This part closes the rear of a socket into which a rectangular steel arm slides, and tells the fitter when the arm is far enough in for its cross pin. The socket has two side cheeks 92 mm apart and two webs 12 mm thick, whose inner faces lie 61 mm above and below the centre line; the webs end 1 mm behind the pinned arm's end. The arm is 120 mm high and 90 mm wide with 6 mm walls, and its end has an opening 52 mm wide and 76 mm high, centred, with half-round ends at top and bottom, which must stay open to view for inspection. Pin and webs take the working loads, so the stop only meets a shove of about 1 kN. We need 60 a year for outdoor work.

The stop must catch the arm's walls yet leave its opening clear, which makes it a U. It is laser-cut from 8 mm S355, welded in with the socket and painted with it.

It is 92 mm wide, to fit between the cheeks, and 138 mm high. It therefore covers 8 mm of each web's 12 mm end and leaves a 4 mm step for the weld.

The slot is 52 mm wide, as wide as the arm's opening. It runs from the top edge to 46 mm below the centre line, past the opening's lower end at 38 mm. The two legs left are 20 mm wide and stand behind the arm's side walls. The slot's lower corners have a 25 mm radius. No face needs machining, since 1 mm of play remains when the pin is in.

The model, in CadQuery:

```python
"""Adapter stop."""

import cadquery as cq

NECK_ARM_TUBE = (120, 90, 6, 9)
PLATE = 8
END_SLOT_W = 52
CHEEK_IN = NECK_ARM_TUBE[1] / 2 + 1

high = NECK_ARM_TUBE[0] / 2 + 1 + PLATE

slot = (
    cq.Workplane("XY", origin=(0, -46, 0))
    .box(END_SLOT_W, high + 46, PLATE, centered=(True, False, False))
    .edges("|Z and <Y")
    .fillet(25)
)

result = (
    cq.Workplane("XY")
    .rect(2 * CHEEK_IN, 2 * high)
    .extrude(PLATE)
    .cut(slot)
)
```
